This is the chassis of a 22 x 8 mm servo, 100,000 a year. Datum: middle of the underside, x lengthwise, z up.

- Cup below: inside 20.7 x 6.7 mm, rim at z = 5.9, or 3.9 beyond x = 2.8. Band above: seam at z = 13, lip down to 12.
- Motor: 6 mm across, at (7.25, 0.25), z = 2.7 to 12.7, entering from below.
- Potentiometer at (-6.9, 0): 5.4 mm across, flat 2.3 mm from its axis, top at z = 5.4, 1.2 mm shaft upward.
- Output gear on that axis: 6.36 mm across, underside z = 6.6, bore 3.05 mm, to be guided up to z = 9 against 43 N.
- Gear pins: 0.9 mm at (-2.61, 0), foot z = 3.95, gear from 6.25, 3.2 mm across; 0.6 mm at (0.88, 0), foot 8.3, gear from 10.45.
- Three 0.7 mm wires rise from the board (top z = 2.6) and leave at x = 6.5, -y side; the solder must be relieved of tugs.
- Screws: 0.9 mm at (±10.1, ±3.1).

One nylon moulding locates most of what must line up: motor, potentiometer, output and both long pins. It opens along z, so the lead's slot runs out through the top edge.

A deck at z = 5.5 to 6.4 carries the output's post. The post is 3 mm across with a 1.5 mm hole, so the potentiometer's shaft passes freely. A load of 43 N acting 1.4 mm above the deck bends it to about 24 MPa.

Both pins press into blind seats 0.025 mm under size. The 0.6 mm pin stands on a tall boss, so a bulkhead and a web brace it in two directions.

Crush ribs centre motor and potentiometer without play, and a flat in the seat keys the potentiometer. Walls are 0.8 mm, scooped to about 0.6 mm beside the output wheel and the motor. The -y wall is 0.55 mm along the wires. Between the motor's pocket and the lead's groove below the slot it is 0.47 mm, and 0.35 mm at the pocket's flared mouth. The skin outside the screw holes is thinnest: 0.28 to 0.37 mm, and 0.26 mm at their chamfered mouths.

The bay beside the motor is open for the wires. They loop over a saddle 11.8 mm up, which takes most of a tug off the solder.

The part in FreeCAD (millimetres):

```python
"""Middle case."""

import math

import FreeCAD as App
import Part
from FreeCAD import Vector

LENGTH = 22
WIDTH = 8
CORNER_R = 0.6
BAND_SEAM = 13
CUP_SEAM, CUP_SEAM_LOW, SEAM_STEP_X = 5.9, 3.9, 2.8
REVEAL_TOP, REVEAL = 6.5, 0.1  # the strip of the middle case above the cup's seam is set back
WALL, CUP_WALL, DRAFT = 0.8, 0.65, 0.5
ROOM = 0.15  # round what turns; the walls are scooped out for it
LEAD_IN, FINE_LEAD_IN = 0.3, 0.12  # at the mouths of seats; the fine one where the wall has no room for more
LIP = 0.6
LIP_PLAY = 0.03
RIB_R, RIB_CRUSH, RIB_RELIEF = 0.3, 0.045, 0.03  # crush ribs in the pockets of motor and potentiometer
SCREW_PITCH = (20.2, 6.2)
SCREW_CLEAR_D = 1.05
SCREW_BOSS_R = 0.9
EXIT_X = 6.5
EXIT_WIDTH = 2.4
EXIT_SILL = 6
GROOVE_DEPTH = 0.75
CHANNEL_X = 2.2
CHANNEL_WALL = 0.55
DECK = (5.5, 6.4)  # middle case, under the two slow stages
BULKHEAD, WEB_TOP, KEY_TOP = 0.6, 9.4, 12.9  # the bulkhead parts the slow stages from the wire bay, and runs up the walls as two keys
BAY_X = (0.7, 4.9)  # the wire bay, open through the deck
OUTPUT = (-6.9, 0)
MOTOR = (7.25, 0.25)  # off centre, so that the lead passes beside it


class Stage:
    """A pair of involute spur gears. The pinion is shifted out against undercut, the wheel for a stronger root."""

    def __init__(self, module, pinion, wheel, pinion_shift, wheel_shift, pinion_z):
        self.module = module
        self.pinion = pinion
        self.wheel = wheel
        self.pinion_shift = pinion_shift
        self.wheel_shift = wheel_shift
        self.pinion_z = pinion_z  # the pinion's free end

    @property
    def centres(self):
        teeth, shift = self.pinion + self.wheel, self.pinion_shift + self.wheel_shift
        wanted = involute(PRESSURE) + 2 * shift * math.tan(PRESSURE) / teeth
        working = PRESSURE
        for _ in range(8):
            working -= (involute(working) - wanted) / math.tan(working) ** 2
        return self.module * teeth / 2 * math.cos(PRESSURE) / math.cos(working)

    @property
    def pinion_radii(self):
        middle = self.pinion / 2 + self.pinion_shift
        return self.module * (middle - PINION_DEDENDUM), self.module * (middle + PINION_ADDENDUM)

    @property
    def wheel_radii(self):
        root, tip = self.pinion_radii
        reach = self.centres - TIP_CLEARANCE * self.module
        return reach - tip, reach - root


def involute(angle):
    return math.tan(angle) - angle


PRESSURE = math.radians(20)
PINION_ADDENDUM = 0.93
PINION_DEDENDUM = 1.2
TIP_CLEARANCE = 0.15
STAGE_4 = Stage(0.21, 10, 22, 0.6, 0.1, 10.45)
STAGE_5 = Stage(0.25, 10, 23, 0.5, 0.25, 6.25)
FOURTH = (OUTPUT[0] + STAGE_5.centres, 0)
THIRD = (FOURTH[0] + STAGE_4.centres, 0)
END_FLOAT, HEAD_FLOAT = 0.05, 0.12  # under and over each gear; wheels that overlap stay apart with all of it taken up
PIN_PRESS = 0.025


class Pin:
    """A hardened, pointed gear pin, pressed to the bottom of a blind seat below and steadied in a seat above."""

    def __init__(self, at, d, foot, boss_d):
        self.at = at
        self.d = d
        self.foot = foot
        self.boss_d = boss_d

    @property
    def lead_in(self):
        return LEAD_IN * self.d


THIRD_PIN = Pin(THIRD, 0.6, 8.3, 2)
FOURTH_PIN = Pin(FOURTH, 0.9, 3.95, 2.1)
POST_D = 3
POST_TOP = 9
BOARD_T = 0.6
BOARD_Z = 2
BOARD_TOP = BOARD_Z + BOARD_T
LEDGE_X = 3.5
LEDGE = 1.2
MOTOR_D = 6
POT_D = 5.4
POT_HEIGHT = 2.8
POT_FLAT = 2.3
POT_SEAT_Z = 3.9
POT_SHAFT_D = 1.2
POT_TOP = BOARD_TOP + POT_HEIGHT
SADDLE_X, SADDLE_END_Y, SADDLE_TOP = (3.7, 4.3), -1.4, 11.8  # the wires loop over it, so a pull bears on the case
X, Y, Z = Vector(1, 0, 0), Vector(0, 1, 0), Vector(0, 0, 1)


def pull(outline, z_from, z_to, taper=0):
    """Extrudes the outline between two heights, narrowing from the first by the taper."""
    if not taper:
        return Part.Face(outline(0, z_from)).extrude(Vector(0, 0, z_to - z_from))
    inset = abs(z_to - z_from) * math.tan(math.radians(taper))
    return Part.makeLoft([outline(0, z_from), outline(inset, z_to)], True, True)


def round_feature(at, d_from, d_to, z_from, z_to):
    """A cylinder or cone along z."""
    (low, d_low), (high, d_high) = sorted([(z_from, d_from), (z_to, d_to)])
    if d_low == d_high:
        return Part.makeCylinder(d_low / 2, high - low, Vector(*at, low))
    return Part.makeCone(d_low / 2, d_high / 2, high - low, Vector(*at, low))


def boss(at, d, z_root, z_end, taper=1):
    return round_feature(at, d, d - 2 * abs(z_end - z_root) * math.tan(math.radians(taper)), z_root, z_end)


def seat(at, d, z_mouth, z_end, lead_in=LEAD_IN):
    """A hole, chamfered at its mouth."""
    hole = round_feature(at, d, d, z_mouth, z_end)
    if lead_in:
        z_lead = z_mouth + math.copysign(lead_in, z_end - z_mouth)
        hole = hole.fuse(round_feature(at, d + 2 * lead_in, d, z_mouth, z_lead))
    return hole


def patch(x_from, x_to, y_from=-WIDTH, y_to=WIDTH):
    """The outline of a rectangle between these limits."""

    def outline(inset, z):
        x1, x2, y1, y2 = x_from + inset, x_to - inset, y_from + inset, y_to - inset
        return Part.makePolygon([Vector(x1, y1, z), Vector(x2, y1, z), Vector(x2, y2, z), Vector(x1, y2, z), Vector(x1, y1, z)])

    return outline


def four_corners(arcs):
    """A closed wire with these arcs in its +x +y corner, mirrored to the other corners and joined by lines."""
    points = []
    for sx, sy in ((1, 1), (-1, 1), (-1, -1), (1, -1)):
        corner = [[Vector(sx * p.x, sy * p.y, p.z) for p in arc] for arc in arcs]
        if sx * sy < 0:
            corner = [arc[::-1] for arc in corner[::-1]]
        points += corner
    edges = []
    for i, (start, middle, end) in enumerate(points):
        last = points[i - 1][2]
        if last.distanceToPoint(start) > 1e-6:
            edges.append(Part.LineSegment(last, start).toShape())
        edges.append(Part.Arc(start, middle, end).toShape())
    return Part.Wire(edges)


def rounded(length, width, corner_r):
    """The outline of a rectangle with round corners."""

    def outline(inset, z):
        centre, r = Vector(length / 2 - corner_r, width / 2 - corner_r, z), corner_r - inset
        return four_corners([[centre + X * r, centre + (X + Y).normalize() * r, centre + Y * r]])

    return outline


SCREWS = [(sx * SCREW_PITCH[0] / 2, sy * SCREW_PITCH[1] / 2) for sx in (-1, 1) for sy in (-1, 1)]
EXIT = (EXIT_X - EXIT_WIDTH / 2, EXIT_X + EXIT_WIDTH / 2)
INNER_Y, CUP_INNER_Y = WIDTH / 2 - WALL, WIDTH / 2 - CUP_WALL
BULKHEAD_X = (BAY_X[0] - BULKHEAD, BAY_X[0])


def room_outline(play=0, wall=WALL):
    """The inside of the walls, with a screw boss in each corner."""

    def outline(inset, z):
        inset += play
        r, boss_r = 0.4 - inset, SCREW_BOSS_R + inset
        x, y = LENGTH / 2 - wall - inset, WIDTH / 2 - wall - inset
        screw = Vector(SCREW_PITCH[0] / 2, SCREW_PITCH[1] / 2, z)
        # Centres of the fillets between the boss and the two walls
        side = Vector(x - r, screw.y - math.sqrt((r + boss_r) ** 2 - (screw.x - x + r) ** 2), z)
        end = Vector(screw.x - math.sqrt((r + boss_r) ** 2 - (screw.y - y + r) ** 2), y - r, z)
        to_side, to_end = (side - screw).normalize(), (end - screw).normalize()
        boss_start, boss_end = screw + to_side * boss_r, screw + to_end * boss_r
        return four_corners([
            [side + X * r, side + (X - to_side).normalize() * r, boss_start],
            [boss_start, screw + (to_side + to_end).normalize() * boss_r, boss_end],
            [boss_end, end + (Y - to_end).normalize() * r, end + Y * r],
        ])

    return outline


def lip(outline, z_root, z_end):
    """A spigot that hangs from z_root, with a lead-in at its end."""
    return pull(outline, z_root, z_end + LEAD_IN).fuse(pull(outline, z_end + LEAD_IN, z_end, 35))


def ribbed_pocket(at, d, angles, z_from, z_to):
    """A pocket with crush ribs that stand a little into the body of diameter d."""
    centre = Vector(*at, z_from)
    pocket = Part.makeCylinder(d / 2 + RIB_RELIEF, z_to - z_from, centre).rotated(centre, Z, angles[0])
    rib = Part.makeCylinder(RIB_R, z_to - z_from, centre + X * (d / 2 - RIB_CRUSH + RIB_R))
    return pocket.cut([rib.rotated(centre, Z, angle) for angle in angles])


third_boss_top, fourth_well, mid_wall = STAGE_4.pinion_z - END_FLOAT, STAGE_5.pinion_z - END_FLOAT, (WIDTH - CHANNEL_WALL) / 2

case = pull(rounded(LENGTH, WIDTH, CORNER_R), BAND_SEAM, CUP_SEAM_LOW, DRAFT)
case = case.cut(pull(patch(-LENGTH, SEAM_STEP_X), 0, CUP_SEAM))
reveal = pull(patch(-LENGTH, SEAM_STEP_X), CUP_SEAM, REVEAL_TOP)
reveal = reveal.cut(pull(rounded(LENGTH - 2 * REVEAL, WIDTH - 2 * REVEAL, CORNER_R - REVEAL), CUP_SEAM, REVEAL_TOP))
case = case.cut(reveal)

# The room above the deck, and the wire bay that opens through it
case = case.cut(pull(room_outline(), BAND_SEAM, DECK[1], DRAFT))
case = case.cut(boss(OUTPUT, 2 * (STAGE_5.wheel_radii[1] + ROOM + 0.05), BAND_SEAM, DECK[1], DRAFT))
motor_room = boss(MOTOR, MOTOR_D + 2 * (ROOM - 0.02), BAND_SEAM, DECK[1], DRAFT)
case = case.cut(motor_room.rotated(Vector(*MOTOR, 0), Z, 180))
# The way of the lead along the inside of the -y wall
case = case.cut(pull(patch(CHANNEL_X, EXIT[1], CHANNEL_WALL - WIDTH / 2, 0), BAND_SEAM, DECK[1], DRAFT))
bay = pull(patch(*BAY_X, HEAD_FLOAT - INNER_Y, INNER_Y - HEAD_FLOAT), CUP_SEAM_LOW, DECK[1])
# The wall round the motor
bay = bay.cut(round_feature(MOTOR, MOTOR_D + 2 * WALL, MOTOR_D + 2 * WALL, CUP_SEAM_LOW, DECK[1]))
case = case.cut(bay).removeSplitter()

# The deck and the potentiometer's keyed seat are also the spigot that enters the cup
spigot_y = CUP_INNER_Y - 2 * LIP_PLAY
deck = lip(patch(OUTPUT[0], BULKHEAD_X[1], -spigot_y, spigot_y), CUP_SEAM, DECK[0])
pot_seat = lip(room_outline(2 * LIP_PLAY, CUP_WALL), CUP_SEAM, POT_SEAT_Z)
pot_seat = pot_seat.common(lip(patch(-LENGTH, FOURTH[0] - FOURTH_PIN.d), CUP_SEAM, POT_SEAT_Z))
case = case.fuse(pot_seat).fuse(deck).removeSplitter()

# Ribs push the potentiometer against its flat
pot = ribbed_pocket(OUTPUT, POT_D, range(60, 301, 60), POT_SEAT_Z, POT_TOP)
case = case.cut(pot.cut(pull(patch(OUTPUT[0] + POT_FLAT, LENGTH), POT_SEAT_Z, POT_TOP)))
case = case.cut(round_feature(OUTPUT, POT_D + 2 * FINE_LEAD_IN, POT_D - 2 * FINE_LEAD_IN, POT_SEAT_Z, POT_SEAT_Z + LEAD_IN))

# The post on which the output gear runs; the potentiometer's shaft passes through it freely
post = boss(OUTPUT, POST_D, DECK[1], POST_TOP, 0)
post = post.makeChamfer(LEAD_IN, [e for e in post.Edges if e.CenterOfMass.z > POST_TOP - 0.01])
case = case.fuse(post).removeSplitter()
post_foot = Vector(*OUTPUT, DECK[1])
case = case.makeFillet(ROOM, [e for e in case.Edges if e.isClosed() and e.CenterOfMass.distanceToPoint(post_foot) < 0.01])
case = case.cut(seat(OUTPUT, POT_SHAFT_D + 2 * ROOM, POT_TOP, POST_TOP))

# Bulkhead and web brace the third pin's boss both ways; the band's lip butts against the keys
case = case.fuse(pull(patch(*BULKHEAD_X, -mid_wall, mid_wall), DECK[1], KEY_TOP, DRAFT))
case = case.cut(pull(patch(0, CHANNEL_X, LIP - INNER_Y, INNER_Y - LIP), KEY_TOP, third_boss_top - ROOM, DRAFT))
case = case.fuse(pull(patch(THIRD[0], MOTOR[0] - MOTOR_D / 2 - 2 * ROOM, 0, BULKHEAD), CUP_SEAM, WEB_TOP, DRAFT))
case = case.fuse(boss(THIRD, THIRD_PIN.boss_d + ROOM, CUP_SEAM, third_boss_top))
case = case.fuse(boss(FOURTH, FOURTH_PIN.boss_d + 2 * ROOM, DECK[0], FOURTH_PIN.foot - LIP)).removeSplitter()
case = case.cut(seat(FOURTH, 2 * (STAGE_5.pinion_radii[1] + ROOM), DECK[1], fourth_well, 0))
for pin, mouth in ((THIRD_PIN, third_boss_top), (FOURTH_PIN, fourth_well)):
    case = case.cut(seat(pin.at, pin.d - PIN_PRESS, mouth, pin.foot, pin.lead_in))

# The motor's ribbed pocket, which it enters from below
case = case.cut(ribbed_pocket(MOTOR, MOTOR_D, range(15, 360, 60), CUP_SEAM_LOW, DECK[1]))
case = case.cut(round_feature(MOTOR, MOTOR_D + LEAD_IN, MOTOR_D - 2 * FINE_LEAD_IN, CUP_SEAM_LOW, CUP_SEAM_LOW + 2 * LEAD_IN))

# Two ribs guide the cup and stop the board
for side in (-1, 1):
    y = side * (CUP_INNER_Y - 2 * LIP_PLAY - LIP / 2)
    rib = pull(patch(LEDGE_X - LEDGE / 2, LEDGE_X + LEDGE / 2, y - LIP / 2, y + LIP / 2), CUP_SEAM, BOARD_TOP, DRAFT)
    rib = rib.makeChamfer(FINE_LEAD_IN, [e for e in rib.Edges if e.CenterOfMass.z < BOARD_TOP + 0.01])
    case = case.fuse(rib)

# The saddle that relieves the lead
saddle = pull(patch(*SADDLE_X, -mid_wall, SADDLE_END_Y), CUP_SEAM, SADDLE_TOP, DRAFT / 2)
saddle = saddle.makeFillet(0.25, [e for e in saddle.Edges if e.CenterOfMass.z > SADDLE_TOP - 0.01 and e.Length > 1])
case = case.fuse(saddle).removeSplitter()

# The lead's slot, and the groove below it
case = case.cut(pull(patch(*EXIT, -WIDTH, MOTOR[1] - MOTOR_D / 3), BAND_SEAM, EXIT_SILL, DRAFT))
case = case.cut(pull(patch(*EXIT, -WIDTH, GROOVE_DEPTH - WIDTH / 2), CUP_SEAM_LOW, EXIT_SILL, DRAFT))
for screw in SCREWS:
    case = case.cut(seat(screw, SCREW_CLEAR_D, BAND_SEAM, CUP_SEAM_LOW, FINE_LEAD_IN))

result = case.removeSplitter()
Part.show(result)
```
